A mower's cutter hangs from this upright shaft, which swings it sideways and moves up and down with it by 40 mm. Heights count from the underside of the cutter's arm. The arm has a 14 mm bore up to 21 mm, with a 4 mm cross pin at 16 mm. With the cutter raised, a wiper seal for an 18 mm shaft surrounds it from 28.5 to 35.5 mm; below that seal there is wet grass. Two bearings of 15 mm bore sit at 85 to 92 and 106 to 113 mm, and the shaft enters them and the seal from below. A gear from 118 to 124 mm, with a D-shaped bore of 15 mm and 13 mm across its flat, turns the shaft with up to 6 N m; an M5 screw with an 18 mm washer holds it. Loose spacers round the shaft fill the gaps between the bearings' inner rings, from 92 to 106 mm, and under the gear, from 113 to 118 mm. A stump can push with 130 N, 26 mm below the arm. The yearly number is 60,000.

The shaft is turned from stainless 303, which cuts easily and stands wet grass under the seal.

It is 18 mm thick from 21 to 82 mm. With the cutter lowered by 40 mm the seal wipes up to 76 mm, so it always runs on the full diameter. A short cone above leads the shaft into the seal's lip and ends in the shoulder that bears against the lower bearing's inner ring.

Above it the shaft measures 14.98 mm, so it slides into both bearings during assembly. The worst bending is at the shoulder: 130 N x (85 + 26) mm = 14.4 N m, or 44 MPa on that diameter.

The foot is 14.04 mm thick and is pressed into the arm. A 4 mm cross hole takes the pin, so turning doesn't rely on the press fit. At the top a milled flat drives the gear, and an M5 thread in the end clamps it.

CAD program (build123d, mm):

```python
"""Pivot shaft. The underside of the cutter's arm lies at z = 101, so heights here are 101 mm more than those counted from it."""

from math import acos, cos, radians, tan
from build123d import *

CUT = Mode.SUBTRACT
SIDE = Plane.XZ  # a side view: x to the right, z up; its normal points to -y


def oblong(x0, x1, y0, y1, r=0):
    return [(x0, y0, r), (x1, y0, r), (x1, y1, r), (x0, y1, r)]


def outline(corners, z=0, inset=0):
    """The closed outline through corners (x, y, radius) at height z, moved inward by inset."""
    at = [Vector(c[0], c[1], z) for c in corners]
    hand = 1 if sum(at[k - 1].cross(at[k]).Z for k in range(len(at))) > 0 else -1
    bends = []
    for k, c in enumerate(corners):
        come, go = (at[k] - at[k - 1]).normalized(), (at[(k + 1) % len(at)] - at[k]).normalized()
        way = 1 if come.cross(go).Z > 0 else -1
        half = acos(max(-1, min(1, come.dot(go)))) / 2
        inward = (go - come).normalized()
        tip = at[k] + inward * (way * hand * inset / cos(half))
        r = max(c[2] - way * hand * inset, 0.3) if len(c) > 2 and c[2] else 0
        bends.append((tip - come * (r * tan(half)), tip + inward * (r / cos(half) - r), tip + go * (r * tan(half))) if r else (tip,))
    edges = []
    for k, bend in enumerate(bends):
        edges += [Edge.make_three_point_arc(*bend)] if len(bend) == 3 else []
        edges.append(Edge.make_line(bend[-1], bends[(k + 1) % len(bends)][0]))
    return Wire(edges)


def faceted(*sections):
    """A body with flat faces through sections, each a list of corners."""
    walls = [[low[k - 1], low[k], high[k], high[k - 1]] for low, high in zip(sections, sections[1:]) for k in range(len(low))]
    return Solid(Shell([Face(Wire.make_polygon(corners)) for corners in (sections[0], *walls, sections[-1])])).fix()


def stack(corners, levels):
    """A body over one outline, through levels (z, inset)."""
    outlines = [outline(corners, z, inset) for z, inset in levels]
    if any(len(c) > 2 and c[2] for c in corners):
        return Solid.make_loft(outlines, ruled=True)
    return faceted(*([edge @ 0 for edge in wire.edges()] for wire in outlines))


def prism(corners, z0, z1, inset=0, draft=1):
    """An outline at z0, drawn to z1 and narrowing that way by its draft."""
    if not draft:
        return Solid.extrude(Face(outline(corners, z0, inset)), (0, 0, z1 - z0))
    return stack(corners, [(z0, inset), (z1, inset + abs(z1 - z0) * tan(radians(draft)))])


def block(x0, x1, y0, y1, z0, z1, r=0, draft=0):
    return prism(oblong(min(x0, x1), max(x0, x1), min(y0, y1), max(y0, y1), r), z0, z1, 0, draft)


def rod(start, end, d, draft=0):
    """A round post, pin or hole of diameter d at its start, narrowing by its draft."""
    way = Vector(end) - Vector(start)
    plane = Plane(Vector(start), z_dir=way)
    if not draft:
        return Solid.make_cylinder(d / 2, way.length, plane)
    return Solid.make_cone(d / 2, d / 2 - way.length * tan(radians(draft)), way.length, plane)


def turned(profile):
    """A half section (r, z, radius), revolved about z."""
    if any(len(c) > 2 for c in profile):
        return Solid.revolve(SIDE * Face(outline(profile)), 360, Axis.Z)
    return Solid.revolve(Face(Wire.make_polygon([(r, 0, z) for r, z in profile])), 360, Axis.Z)


wall = 3.5
arm_z = 101
arm_boss_z = 122
cross_pin_z = 117
carriage_z, pivot_bearing_z, gear_z, gear_t = 211, (186, 207), 219, 6
pivot_r, pivot_lead = 7.49, (8.3, 3)  # the shaft slides into its bearings; a cone of this radius and height leads it into the wiper seal
pivot_top = gear_z + gear_t - 0.5

shoulder = pivot_bearing_z[0]
with BuildPart() as shaft:
    add(turned([(0, arm_z + 1), (6.5, arm_z + 1), (7.02, arm_z + 2), (7.02, arm_boss_z), (9, arm_boss_z), (9, shoulder - pivot_lead[1]), (pivot_lead[0], shoulder), (pivot_r, shoulder),
                (pivot_r, pivot_top - 1), (pivot_r - 1, pivot_top), (2.5, pivot_top), (2.5, pivot_top - 12), (2.1, pivot_top - 12), (2.1, pivot_top - 15), (0, pivot_top - 16.2)]))
    add([block(5.5, 10, -10, 10, carriage_z + wall, pivot_top), rod((0, -10, cross_pin_z), (0, 10, cross_pin_z), 4)], mode=CUT)

result = shaft.part
```
